A camera rolls about its lens axis on this part, which a motor turns directly. Datum: the rear face of the camera bracket's plate; distances run backwards.

- Plate: Ø20 pilot hole, six M4 screws on Ø44.
- A fixed beam's face stands at 7 mm, with a Ø38 hole.
- Front bearing 30 × 42 × 7, at 10 to 17 mm; it also holds the part lengthwise.
- Motor rotor: bore 30, at 23 to 43 mm.
- Tail bearing 20 × 32 × 7, at 48 to 55 mm.
- Encoder: bore 20, at 57 to 65 mm.
- Three leads of 4, 4 and 2.5 mm pass through the centre.
- Payload: 93 N, 0.24 m ahead of the front bearing. Motor peak 3.5 N m, roll ±60°.
- Ten a year.

All the bores step down towards the rear, so every unit slides on from that end and the part is a plain stepped turning. The seats are cut in one chucking to keep bearings, rotor and encoder on one axis.

The payload bends the shaft by 93 × 0.24 = 22 N m at the front bearing. The weakest place there is the circlip groove, Ø28.6 outside a Ø16 bore: about 11 MPa. Steel is not needed. 7075 saves weight and holds the M4 threads in the 6 mm flange.

The flange is Ø54 and clears the beam by 1 mm. A Ø33.5 shoulder at 10 mm and the groove at 17 mm lock the front bearing between them. The tail bearing meets a shoulder at 48 mm. The Ø16 bore passes the three leads with room to twist, and leaves a 2 mm wall under the tail bearing.

The part in build123d (millimetres):

```python
"""Roll shaft."""

from dataclasses import dataclass
from math import cos, radians, sin
from build123d import *

Z = Vector(0, 0, 1)
PITCH = {3: 0.5, 4: 0.7, 5: 0.8, 6: 1, 10: 1.5, 6.35: 25.4 / 20, 9.525: 25.4 / 16}
LEAD_IN = 0.5
SLIP = 0.06  # what a pilot, or the shaft in a bonded hub, is smaller than its bore
TIGHT = 0.01


@dataclass(frozen=True)
class Drilling:
    at: Vector
    along: Vector
    d: float
    depth: float
    blind: bool = False
    thread: float = 0
    thread_depth: float = 0
    seat: tuple = (0, 0)  # counterbore: diameter, depth
    reamed: bool = False


def plain(points, along, d, depth, **more):
    return [Drilling(Vector(p), along, d, depth, **more) for p in points]


def tapped(points, along, m, depth, blind=False):
    return plain(points, along, round(m - PITCH[m], 1), depth + 3 * PITCH[m] * blind, blind=blind, thread=m, thread_depth=depth)


def polar(r, angle, z=0):
    return Vector(r * cos(radians(angle)), r * sin(radians(angle)), z)


def bolt_circle(d, count, z=0, start=45, centre=(0, 0)):
    return [Vector(centre) + polar(d / 2, start + 360 * k / count, z) for k in range(count)]


ENCODER_T = 8
BEAM_FRONT = -212
REAR_T = 12
BEAM_BACK = BEAM_FRONT - REAR_T
ROLL_FRONT = (30, 42, 7)
ROLL_REAR = (20, 32, 7)
ROLL_RECESS = 2
ROLL_END = 38
ROLL_WALL = 29
ROLL_FACE, ROLL_FLANGE, ROLL_FLANGE_PCD, ROLL_PILOT = BEAM_FRONT + 7, (54, 6), 44, 20
ROLL_REACH = ROLL_FACE - BEAM_BACK
ROLL_SHOULDER = ROLL_REACH - ROLL_RECESS - ROLL_FRONT[2]
ROLL_SHAFT = [(ROLL_PILOT - SLIP, -3, 0), (ROLL_FLANGE[0], 0, ROLL_FLANGE[1]), (33.5, ROLL_FLANGE[1], ROLL_SHOULDER), (ROLL_FRONT[0] + TIGHT, ROLL_SHOULDER, 45),
              (23, 45, ROLL_REACH + ROLL_WALL), (ROLL_REAR[0] + TIGHT, ROLL_REACH + ROLL_WALL, ROLL_REACH + ROLL_END + ENCODER_T)]
ROLL_SHAFT_BORE = [(16, -3, ROLL_SHAFT[-1][2])]
ROLL_GROOVE = (28.6, ROLL_REACH - ROLL_RECESS, ROLL_REACH - ROLL_RECESS + 1.6)  # DIN 471
ROLL_SHAFT_HOLES = tapped(bolt_circle(ROLL_FLANGE_PCD, 6, 0, 0), Z, 4, ROLL_FLANGE[1])


def cylinder(at, along, d, depth, before=0.0):
    return Solid.make_cylinder(d / 2, depth + before, Plane(Vector(at) - along * before, z_dir=along))


def drill(*lists):
    """Cuts holes into the part that is being built."""
    for h in (h for holes in lists for h in holes):
        past = 0 if h.blind else 0.6
        tool = cylinder(h.at, h.along, h.d, h.depth + past, 0.6)
        if h.thread:
            tool += cylinder(h.at, h.along, h.thread, h.thread_depth + past, 0.6)
        if h.seat[0]:
            tool += cylinder(h.at, h.along, *h.seat, 0.6)
        add(tool, mode=Mode.SUBTRACT)


def profile(steps, inside=False, open_ends=(True, True)):
    """(radius, z) along turned steps (diameter, from, to), with a chamfer on each edge that stands out."""
    way, points = -1 if inside else 1, []
    for k, (d, z0, z1) in enumerate(steps):
        first = way * (d - steps[k - 1][0]) > 2 if k else open_ends[0]
        last = way * (d - steps[k + 1][0]) > 2 if k + 1 < len(steps) else open_ends[1]
        points += [(d / 2 - way * LEAD_IN, z0), (d / 2, z0 + LEAD_IN)] if first else [(d / 2, z0)]
        points += [(d / 2, z1 - LEAD_IN), (d / 2 - way * LEAD_IN, z1)] if last else [(d / 2, z1)]
    return points


def half_section(steps, bore=()):
    z0, z1 = steps[0][1], steps[-1][2]
    inner = [(0, z0), (0, z1)]
    if bore:
        low, high = bore[0][1] == z0, bore[-1][2] == z1
        inner = [(0, z0), (0, bore[0][1])] * (not low) + profile(bore, True, (low, high)) + [(0, bore[-1][2]), (0, z1)] * (not high)
    return section_of(profile(steps) + inner[::-1])


def section_of(points):
    return Face(Wire.make_polygon([(r, 0, z) for r, z in points]))


def band(inner, outer, z0, z1):
    return section_of([(inner / 2, z0), (outer / 2, z0), (outer / 2, z1), (inner / 2, z1)])


with BuildPart() as piece:
    revolve(half_section(ROLL_SHAFT, ROLL_SHAFT_BORE), Axis.Z)
    revolve(band(ROLL_GROOVE[0], ROLL_FRONT[1], *ROLL_GROOVE[1:]), Axis.Z, mode=Mode.SUBTRACT)
    drill(ROLL_SHAFT_HOLES)

result = piece.part
```
